A palletizing robot's outer arm carries the wrist and encloses its drive shaft. Datum: x along the arm from the root joint, y sideways, z up.

- Root: Ø130 bore, 12 deep; ten M10 threads on a 184 circle, the first at y 92; Ø8 pin at z 92, 12 proud.
- Pitch axis: along y, at x 725. At y −56 a reducer with Ø80 spigot and twelve M6 screws on a 134 circle; at y 53 a 45 × 58 × 7 bearing and equal seal.
- A Ø42 shaft turns on the arm's axis. Its front bearing, Ø55 × 10, starts at x 663; a Ø64 gear follows, fitted from the front.
- The nose must stay within 58 mm of the pitch axis, or 78 mm beyond y −38.
- On top, M6 pairs 28 mm apart at x 304 and 490, for valves.
- Load at the pitch axis: 3.4 kN across, 800 N m torsion; triple in a crash.
- Splashes; 600 yearly.

Weight here loads every joint behind it, so I choose aluminium A356. Sand casting round one long core gives a closed tube that also houses the shaft.

The tube tapers toward the nose. At x 270, where it is Ø94 outside and Ø72 inside, 3.4 kN at 455 mm gives about 29 MPa and the torsion 7 MPa; three times that, in a crash, is still under half of yield. Four ribs lead from the thick root barrel and die out there.

The root has a 20 mm flange and a spigot that centres it. The pin only has to set the angle, so it enters a radial slot 8.04 wide and 10 long; a second round fit would fight the spigot.

At the nose, the bores on the arm's axis step down from the front, so cap seat, bearing seat and seal seat are cut from one side. A bore circlip holds the bearing. The crossing bore takes reducer and bearing on faces milled square to the pitch axis. The reducer's twelve M6 holes are drilled 17 mm deep where the flange is only 16.5 mm thick, so they break out at its back by half a millimetre. A thicker flange wouldn't close them: the limit at y −38 allows it 18 mm, and with its point the drill reaches 18.5. So I have their screws set in thread sealant, without which splashes would creep in along the threads; it is renewed whenever the reducer has been off. The thread stays 15 mm deep, enough for 13 mm of screw: behind the two holes beside the tube, its wall is only 2 mm away and would stop a tap sent right through. Two raised pads carry the valve threads.

CAD program (build123d, mm):

```python
"""Forearm. The root joint lies at x = 300 here, so every x is 300 more than in the brief."""

import math
from bisect import bisect
from functools import cache
from itertools import accumulate
from typing import NamedTuple
from build123d import *

FORE_L = 1025
FLOOR = Location()
STOCK = 3  # on machined faces of castings
DRAFT = 1.5
PLAY = 0.03
GRIP = 0.01  # by which a seat is tight on a bearing's ring
LEAD = 0.8  # lead-in chamfer of a seat
PITCH = {3: 0.5, 4: 0.7, 5: 0.8, 6: 1, 8: 1.25, 10: 1.5, 12: 1.75, 16: 2, 20: 2.5}
CLEAR = {3: 3.4, 4: 4.5, 5: 5.5, 6: 6.6, 8: 9, 10: 11, 12: 13.5, 16: 17.5, 20: 22}
BORE_CIRCLIP = (58, 2, 6.8, 5, 2.5, 8)  # DIN 472 for a bore of 55: groove, thickness, lug, back, plier hole, gap
BEARINGS = {"6902": (15, 28, 7), "6002": (15, 32, 9), "6907": (35, 55, 10), "6809": (45, 58, 7)}
SEAT_SHIM = (45, 54.9, 1)
MARK_D, MARK_DEEP, PITCH_MARK_X = 3, 2, 5  # zero marks: a pair of dots that face each other across a joint
DOWEL_D, DOWEL_L = 8, 24
DOWEL_SLOT = (DOWEL_D + 0.04, 10)  # width (E9), length: for a dowel that only clocks a piece, which a spigot or another dowel locates
PLUG_D = 10
PLUG_PITCH = 1


class Key(NamedTuple):
    """A DIN 6885 parallel key on its shaft."""
    shaft: int
    w: int
    h: int
    in_shaft: float
    in_hub: float


LOW_KEY = Key(35, 6, 4, 2.5, 1.6)
SHAFT_SEAL = (42, 52, 7)
CHEEK_SEAL = (45, 58, 7)
CASE_X = (100, 300)
ROOT_R, ROOT_T, ROOT_PILOT, ROOT_PCD, ROOT_SCREWS = 106, 20, 130, 184, 10
NECK = (412, 79)  # where the root's barrel ends, its radius
TUBE_OUTSIDE = [(412, 69), (490, 55), (570, 47), (700, 46), (850, 44), (935, 41), (985, 41)]
TUBE_INSIDE = [(280, 52), (400, 56), (490, 43), (570, 36), (850, 33), (930, 24)]
TUBE_PADS, TUBE_PAD_Z = (604, 790), 58
NOSE_R, NOSE_Y, NOSE_FLANGE_R, NOSE_FACE, CAP_D, CAP_T = 57, (-56, 53), 75, 41, 68, 7
PITCH_HUB = 43


class Mitre(NamedTuple):
    """A straight mitre gear with stub teeth; the apex is at the origin and the gear lies under it."""
    module: float
    teeth: int
    face: float
    key: Key
    front: float
    back: float
    hub: float
    outside: float  # the tips are turned down to this, to pass the bore that the gear goes in by


PITCH_MITRE = Mitre(2.5, 25, 8, LOW_KEY, 30, 52, PITCH_HUB, 64)
PITCH_PILOT = 80
PITCH_CASE_PCD = 134
WAY = {"+X": (1, 0, 0), "-X": (-1, 0, 0), "+Y": (0, 1, 0), "-Y": (0, -1, 0), "+Z": (0, 0, 1), "-Z": (0, 0, -1)}


def facing(side, at=(0, 0, 0), x=None):
    """A plane through at that looks toward side."""
    return Plane(origin=at, x_dir=WAY[x or ("+Y" if side[1] == "X" else "+X")], z_dir=WAY[side])


def on(side, level, points):
    """Points (y, z), (x, z) or (x, y) on the face that lies at level across side."""
    return [{"X": (level, u, v), "Y": (u, level, v), "Z": (u, v, level)}[side[1]] for u, v in points]


def spigot(d):
    """The radius that slides into a seat of d."""
    return (d - PLAY) / 2


def polar(r, angles, centre=(0, 0)):
    return [(centre[0] + r * math.cos(math.radians(a)), centre[1] + r * math.sin(math.radians(a))) for a in angles]


def bolt_circle(pcd, count, start=0, centre=(0, 0)):
    return polar(pcd / 2, [start + 360 * k / count for k in range(count)], centre)


def grid(size, centre=(0, 0)):
    return [(centre[0] + u * size[0] / 2, centre[1] + v * size[1] / 2) for u, v in ((-1, -1), (1, -1), (1, 1), (-1, 1))]


def centred(w, h, r=0, centre=(0, 0)):
    return [(*p, r) for p in grid((w, h), centre)]


def outline(points):
    """A face in XY through corners (x, y) or (x, y, radius)."""
    clockwise = sum(a[0] * b[1] - a[1] * b[0] for a, b in zip(points, [*points[1:], points[0]])) < 0
    points = points[::-1] if clockwise else points
    corners, runs = [Vector(p[0], p[1]) for p in points], []
    for k, (p, here) in enumerate(zip(points, corners)):
        a, b = (corners[k - 1] - here).normalized(), (corners[(k + 1) % len(corners)] - here).normalized()
        r, half = p[2] if len(p) > 2 else 0, math.radians(a.get_angle(b)) / 2
        runs.append([here + a * (r / math.tan(half)), here + (a + b).normalized() * (r / math.sin(half) - r), here + b * (r / math.tan(half))] if r else [here])
    edges = []
    for run, following in zip(runs, runs[1:] + runs[:1]):
        edges += [Edge.make_three_point_arc(*run)] if len(run) > 1 else []
        edges += [Edge.make_line(run[-1], following[0])] if (run[-1] - following[0]).length > 1e-6 else []
    return Face(Wire(edges))


def turned(section, side="+Z", at=(0, 0, 0)):
    """A section of (radius, height) or (radius, height, fillet), revolved about side through at."""
    return facing(side, at).location * Solid.revolve(Plane.XZ * outline(section), 360, Axis.Z)


def pad(sketch, plane, height, draft=DRAFT, edge=0):
    """A drafted pad that stands on plane, with its far edge rounded."""
    face = sketch if isinstance(sketch, Face) else outline(sketch)
    solid = Solid.extrude_taper(face, (0, 0, height), draft) if draft else Solid.extrude(face, (0, 0, height))
    return plane.location * (solid.fillet(edge, solid.faces().sort_by(Axis.Z)[-1].edges()) if edge else solid)


class Seat(NamedTuple):
    """A round face or bore, cut from side: at is the middle of its floor, high the metal over it, inner what is open or stays."""
    name: str
    side: str
    at: tuple
    d: float
    high: float
    inner: float = 0
    fit: str = ""  # "bore" or "spigot": that flank locates a part, and has a lead-in; a "plain bore" lies deep, behind a wider one that guides its part

    def solids(self):
        r, inner, top = self.d / 2, self.inner / 2, self.high
        outer_lip = [(r, top - LEAD), (r + LEAD, top), (r + LEAD, top + 0.2)] if self.fit == "bore" else [(r, top + 0.2)]
        inner_lip = [(inner - LEAD, top + 0.2), (inner - LEAD, top), (inner, top - LEAD)] if self.fit == "spigot" else [(inner, top + 0.2)]
        return [turned([(inner, 0), (r, 0), *outer_lip, *inner_lip], self.side, self.at)]


class Holes(NamedTuple):
    """Holes from side, their mouths at level. kind: "drill", "ream" or "tap"; sink: counterbore (d, depth); above: metal over the mouth."""
    name: str
    side: str
    level: float
    points: list
    d: float
    depth: float
    kind: str = "drill"
    through: bool = False
    sink: tuple = ()
    above: float = 0
    pitch: float = 0
    frame: Location = FLOOR  # slants them
    point: float = 0  # the drill's cone, where it shows

    @property
    def lead(self):
        return self.pitch or PITCH[self.d]

    @property
    def core(self):
        return round((self.d - self.lead) * 10 + 0.01) / 10

    @property
    def drilled(self):
        return self.depth + (0 if self.through or self.kind == "drill" else 1 if self.kind == "ream" else 1.5 * self.lead + 0.5)

    def solids(self):
        top, section = self.above + 0.2, [(0, -self.drilled - self.point)]
        if self.drilled > self.depth:
            r = self.core / 2 if self.kind == "tap" else self.d / 2 - 0.1
            section += [(r, -self.drilled), (r, -self.depth)]
        section += [(self.d / 2, -self.depth)]
        section += [(self.d / 2, -self.sink[1]), (self.sink[0] / 2, -self.sink[1]), (self.sink[0] / 2, top)] if self.sink else [(self.d / 2, top)]
        return [self.frame * turned([*dict.fromkeys(section), (0, top)], self.side, p) for p in on(self.side, self.level, self.points)]

    def threads(self):
        mouths = [Vector(p) for p in on(self.side, self.level, self.points)]
        return [{"male": False, "d": self.d, "pitch": self.lead, "from": list(p), "to": list(p - Vector(WAY[self.side]) * self.depth)} for p in mouths]


class DowelSlot(NamedTuple):
    """A blind slot along z, cut from side; its mouth lies about point, at level."""
    name: str
    side: str
    level: float
    point: tuple
    depth: float

    def solids(self):
        (w, length), mouth = DOWEL_SLOT, facing(self.side, on(self.side, self.level, [self.point])[0])
        return [pad(centred(w, length, w / 2), mouth.offset(-self.depth), self.depth + 0.2, 0)]


def tapped(name, side, level, points, d, engaged, **more):
    """Blind threads for screws that go engaged deep."""
    return Holes(name, side, level, points, d, math.ceil(engaged + 1.5 * PITCH[d] + 0.5), "tap", **more)


def zero_mark(side, level, point):
    return Holes("zero mark", side, level, [point], MARK_D, MARK_DEEP, above=1, point=0.3 * MARK_D)


def machine(cuts):
    """Takes the features off the part that is being built."""
    for cut in cuts:
        add(cut.solids(), mode=Mode.SUBTRACT, clean=False)


def section(x, y0, y1, z0, z1, n, mid):
    """The outline across X at x. n: 2 an ellipse, 6 nearly square. Both halves lean in from mid by the draft."""
    y, half, edges = (y0 + y1) / 2, (y1 - y0) / 2, []
    for high in (z1 - mid, z0 - mid):
        lean = math.tan(math.radians(DRAFT)) * abs(high)
        turns = [k * math.pi / 400 for k in range(401)]
        rise = [abs(math.sin(t)) ** (2 / n) if 0 < k < 400 else 0 for k, t in enumerate(turns)]
        fine = [Vector(x, y + (half - lean * r) * math.copysign(abs(math.cos(t)) ** (2 / n), math.cos(t)), mid + high * r) for t, r in zip(turns, rise)]
        run = [0, *accumulate((b - a).length for a, b in zip(fine, fine[1:]))]
        spots = [(bisect(run, s := run[-1] * k / 16) - 1, s) for k in range(1, 16)]
        points = [fine[0], *(fine[i] + (fine[i + 1] - fine[i]) * ((s - run[i]) / (run[i + 1] - run[i])) for i, s in spots), fine[-1]]
        ways = [Vector(0, -lean, way * high).normalized() * (run[-1] / 16) for way in (1, -1)]
        edges.append(Edge.make_spline(points, ways, parameters=list(range(17)), scale=False))
    return Wire(edges)


ROOT_POINTS, ROOT_DOWEL = bolt_circle(ROOT_PCD, ROOT_SCREWS, 0), polar(ROOT_PCD / 2, [90])
SHAFT_BEARING, SMALL_BEARING, CROSS_BEARING, CHEEK_SIZE = (BEARINGS[name] for name in ("6907", "6902", "6002", "6809"))
PITCH_CASE_SCREWS = bolt_circle(PITCH_CASE_PCD, 12, 15)
FRONT_BEARING_X = FORE_L - PITCH_MITRE.back - SHAFT_BEARING[2]
FRONT_FLOOR, FRONT_GROOVE = FRONT_BEARING_X - SEAT_SHIM[2], FRONT_BEARING_X + SHAFT_BEARING[2] + SEAT_SHIM[2]
FRONT_SEAL_X, FRONT_MOUTH = FRONT_FLOOR - 13, FRONT_GROOVE + 7
CHEEK_FLOOR = NOSE_Y[1] - CHEEK_SEAL[2] - 1 - CHEEK_SIZE[2]
NOSE_PORT = Holes("grease port", "+Z", NOSE_R, [(FORE_L, 0)], PLUG_D, 26, "tap", True, pitch=PLUG_PITCH)
FOREARM_CUTS = [
    Seat("spigot end", "-X", (CASE_X[1] - 10, 0, 0), ROOT_PILOT + 12, STOCK, 96),
    Seat("root face", "-X", (CASE_X[1], 0, 0), 2 * ROOT_R + 6, 10, 2 * spigot(ROOT_PILOT), "spigot"),
    Holes("root holes", "-X", CASE_X[1], ROOT_POINTS, CLEAR[10], ROOT_T + 3, through=True),
    DowelSlot("dowel slot", "-X", CASE_X[1], ROOT_DOWEL[0], DOWEL_L / 2 + 1),
    Seat("screw face", "+X", (CASE_X[1] + ROOT_T, 0, 0), 2 * ROOT_R + 6, 6, 2 * NECK[1] + 5),
    Seat("nose face", "+X", (FORE_L + NOSE_FACE, 0, 0), CAP_D + 11, NOSE_R - NOSE_FACE + 6, 56),
    Seat("cap seat", "+X", (FORE_L + NOSE_FACE - CAP_T, 0, 0), CAP_D, CAP_T, 56, "bore"),
    Seat("bearing entry", "+X", (FRONT_GROOVE + 1, 0, 0), SHAFT_BEARING[1] + 0.2, FRONT_MOUTH - FRONT_GROOVE - 1, 40, "bore"),
    Seat("bearing seat", "+X", (FRONT_FLOOR, 0, 0), SHAFT_BEARING[1] - GRIP, FRONT_GROOVE + 1 - FRONT_FLOOR, 40, "plain bore"),
    Seat("shaft seal seat", "+X", (FRONT_SEAL_X, 0, 0), SHAFT_SEAL[1], FRONT_FLOOR - FRONT_SEAL_X, 40, "plain bore"),
    Seat("circlip groove", "+X", (FRONT_GROOVE, 0, 0), BORE_CIRCLIP[0], BORE_CIRCLIP[1], 40),
    Seat("reducer face", "-Y", (FORE_L, NOSE_Y[0], 0), 2 * NOSE_FLANGE_R + 6, STOCK + 2, 66),
    Seat("reducer pilot", "-Y", (FORE_L, NOSE_Y[0] + 6, 0), PITCH_PILOT, 6, 66, "bore"),
    tapped("reducer threads", "-Y", NOSE_Y[0], [(FORE_L + x, z) for x, z in PITCH_CASE_SCREWS], 6, 13),  # they break out at the flange's back: their screws go in with thread sealant
    Seat("cheek face", "+Y", (FORE_L, NOSE_Y[1], 0), 2 * NOSE_R + 6, STOCK + 2, 46),
    Seat("cheek bearing seat", "+Y", (FORE_L, CHEEK_FLOOR, 0), CHEEK_SIZE[1] - GRIP, NOSE_Y[1] - CHEEK_FLOOR, 46, "bore"),
    tapped("valve threads", "+Z", TUBE_PAD_Z, [(x, y) for x in TUBE_PADS for y in (-14, 14)], 6, 8),
    NOSE_PORT,
    zero_mark("+Z", NOSE_R, (FORE_L + PITCH_MARK_X, NOSE_Y[1] - 6)),
]


@cache
def forearm_outside():
    root, (neck_x, neck_r) = CASE_X[1], NECK
    with BuildPart() as forearm:
        with BuildSketch():
            with BuildLine():
                Polyline(TUBE_OUTSIDE[-1], (TUBE_OUTSIDE[-1][0] + 20, TUBE_OUTSIDE[-1][1]), (TUBE_OUTSIDE[-1][0] + 20, 0), (neck_x - 5, 0), (neck_x - 5, TUBE_OUTSIDE[0][1]), TUBE_OUTSIDE[0])
                Spline(*TUBE_OUTSIDE)
            make_face()
        revolve(axis=Axis.X)
        add(turned([(0, root - 10 - STOCK), (ROOT_PILOT / 2 + 2, root - 10 - STOCK), (ROOT_PILOT / 2 + STOCK, root - STOCK), (ROOT_R, root - STOCK), (ROOT_R, root + ROOT_T + 2, 3),
                    (neck_r + 2, root + ROOT_T + 2, 2), (neck_r, neck_x - 2, 3), (60, neck_x), (0, neck_x)], "+X"))
        rib = Solid.make_loft([(Plane.YZ.offset(x) * outline([(30, -9), (r, -7, 6), (r, 7, 6), (30, 9)])).outer_wire() for x, r in ((neck_x - 10, neck_r - 2), (570, 44))], ruled=True)
        add([rib.rotate(Axis.X, angle) for angle in (0, 90, 180, 270)])
        for x in TUBE_PADS:
            ramped = Solid.make_loft([(Plane.XY.offset(z) * outline(centred(*size, (x, 0)))).outer_wire() for z, size in ((20, (112, 70, 28)), (TUBE_PAD_Z, (28, 48, 10)))], ruled=True)
            add(ramped.fillet(4, ramped.faces().sort_by(Axis.Z)[-1].edges()))
        add(turned([(0, NOSE_Y[0] - STOCK), (NOSE_FLANGE_R, NOSE_Y[0] - STOCK), (NOSE_FLANGE_R, NOSE_Y[0] + 16, 3), (NOSE_R, NOSE_Y[0] + 17, 4), (NOSE_R, NOSE_Y[1] + STOCK), (0, NOSE_Y[1] + STOCK)], "+Y", (FORE_L, 0, 0)))
    return forearm.part


@cache
def forearm_room():
    with BuildPart() as room:
        add(turned([(0, TUBE_INSIDE[0][0] - 40), (TUBE_INSIDE[0][1], TUBE_INSIDE[0][0] - 40), *[(r, x) for x, r in TUBE_INSIDE], (TUBE_INSIDE[-1][1], FRONT_MOUTH - 5), (33.5, FRONT_MOUTH + 4.5),
                    (33.5, FORE_L + 20), (33, FORE_L + 25), (33, FORE_L + 100), (0, FORE_L + 100)], "+X"))
        add(turned([(0, NOSE_Y[0] - 40), (37, NOSE_Y[0] - 40), (36, NOSE_Y[0] + 20), (34.5, -20), (33, 20), (26, CHEEK_FLOOR - 3), (26, NOSE_Y[1] + 40), (0, NOSE_Y[1] + 40)], "+Y", (FORE_L, 0, 0)))
    return room.part


with BuildPart() as forearm:
    add(forearm_outside())
    add(forearm_room(), mode=Mode.SUBTRACT)
    machine(FOREARM_CUTS)

result = forearm.part
```
